- Screen inside a drone's camera pod. It keeps stray light from a searchlight off the camera beside it.
- Datum: the front one of two M1.6 tapped bosses, at its top face. The second boss is 16 mm behind. The lamp is to the left, the camera to the right.
- Camera parts begin 7 mm to the right. The front plate's camera funnel comes to 5 mm at the plate, and slopes away to 8 mm where it ends, 4.7 mm behind the plate.
- On the lamp's side, a moving vane comes to 1.7 mm left of the datum, 7.6 mm above it.
- The front plate is 17 mm ahead, a sensor 27 mm behind, and the roof 47.8 mm above. The frame round the front plate has a ledge behind it, whose rear face is 15.5 mm ahead; the ledge's opening reaches from 0.2 to 45 mm above the datum.
- No load but its own weight, up to 5 g. Inside a closed pod, up to 50 °C outside.
- 1,000 a year; every gram counts.

A thin upright wall with a foot is all this needs, so it is one piece of 0.5 mm 5052 sheet, laser-cut and bent once. The alloy bends without cracking at an inside radius equal to its thickness, and black anodising keeps reflections down.

The upright stands 3.5 to 4 mm right of the screws. That leaves about 2 mm to the camera's funnel, 3 mm to the camera and more than 5 mm to the lamp's vane. It is 36.3 mm long and reaches to 1.7 mm from the front plate, where the lamp's light is closest to the camera. At 44.1 mm high it stays 3.7 mm below the roof. Some light can still creep through these gaps, past the rear end and under the foot, which the bosses hold 1.8 mm above the chassis plate.

The foot is 7 mm wide and turns toward the lamp, below the vane's path. Two 1.8 mm holes take the screws.

At the front, a notch 1.5 mm high cuts the foot and the bend back by 1 mm; the upright above it keeps its length. At full length the foot would end only 0.2 mm behind the ledge of the front plate's frame, with its underside 0.2 mm lower than the ledge's edge; the screws' play takes 0.1 mm of that gap and ordinary tolerances can take the rest, so the foot could hold the frame off its seat. With the notch it ends 1.2 mm behind the ledge, and the upright's lower edge there is 1.3 mm above the ledge's edge. A little more light can creep through the notch.

The part in CadQuery (millimetres):

```python
"""Light baffle. Keeps the lamp's light from the camera; its foot is screwed to the chassis.

The brief's datum is at (-5.5, -29, -22.6); x points right, y to the rear and z up.
"""

import cadquery as cq

M16_CLEAR = 1.8
POD_H = 54
POD_WALL = 1.4
FLOOR_Z = POD_WALL - POD_H / 2
CHASSIS_BOSS = 3
BAFFLE_X, BAFFLE_T, BAFFLE_FROM, BAFFLE_TO, BAFFLE_TOP, BAFFLE_FOOT = -1.5, 0.5, -44.3, -8, 21.5, 7
BAFFLE_SCREWS = ((-5.5, -29), (-5.5, -13))
BAFFLE_NOTCH_L, BAFFLE_NOTCH_H = 1, 1.5  # the foot and the bend end short of the ledge behind the front plate
BAFFLE_Z = FLOOR_Z + CHASSIS_BOSS


foot = BAFFLE_Z
baffle = (
    cq.Workplane("XZ", origin=(0, BAFFLE_TO, 0))
    .moveTo(BAFFLE_X - BAFFLE_FOOT, foot)
    .lineTo(BAFFLE_X - 2 * BAFFLE_T, foot)
    .tangentArcPoint((BAFFLE_X, foot + 2 * BAFFLE_T), relative=False)
    .lineTo(BAFFLE_X, BAFFLE_TOP)
    .lineTo(BAFFLE_X - BAFFLE_T, BAFFLE_TOP)
    .lineTo(BAFFLE_X - BAFFLE_T, foot + 2 * BAFFLE_T)
    .tangentArcPoint((BAFFLE_X - 2 * BAFFLE_T, foot + BAFFLE_T), relative=False)
    .lineTo(BAFFLE_X - BAFFLE_FOOT, foot + BAFFLE_T)
    .close()
    .extrude(BAFFLE_TO - BAFFLE_FROM)
)
screw_holes = (
    cq.Workplane("XY", origin=(0, 0, foot))
    .pushPoints(BAFFLE_SCREWS)
    .circle(M16_CLEAR / 2)
    .extrude(BAFFLE_T)
)
notch = (
    cq.Workplane("XY")
    .box(2 * BAFFLE_FOOT + 2, 2 * BAFFLE_NOTCH_L, 2 * BAFFLE_NOTCH_H)
    .translate((BAFFLE_X, BAFFLE_FROM, foot))
)

result = baffle.cut(screw_holes).cut(notch)
```
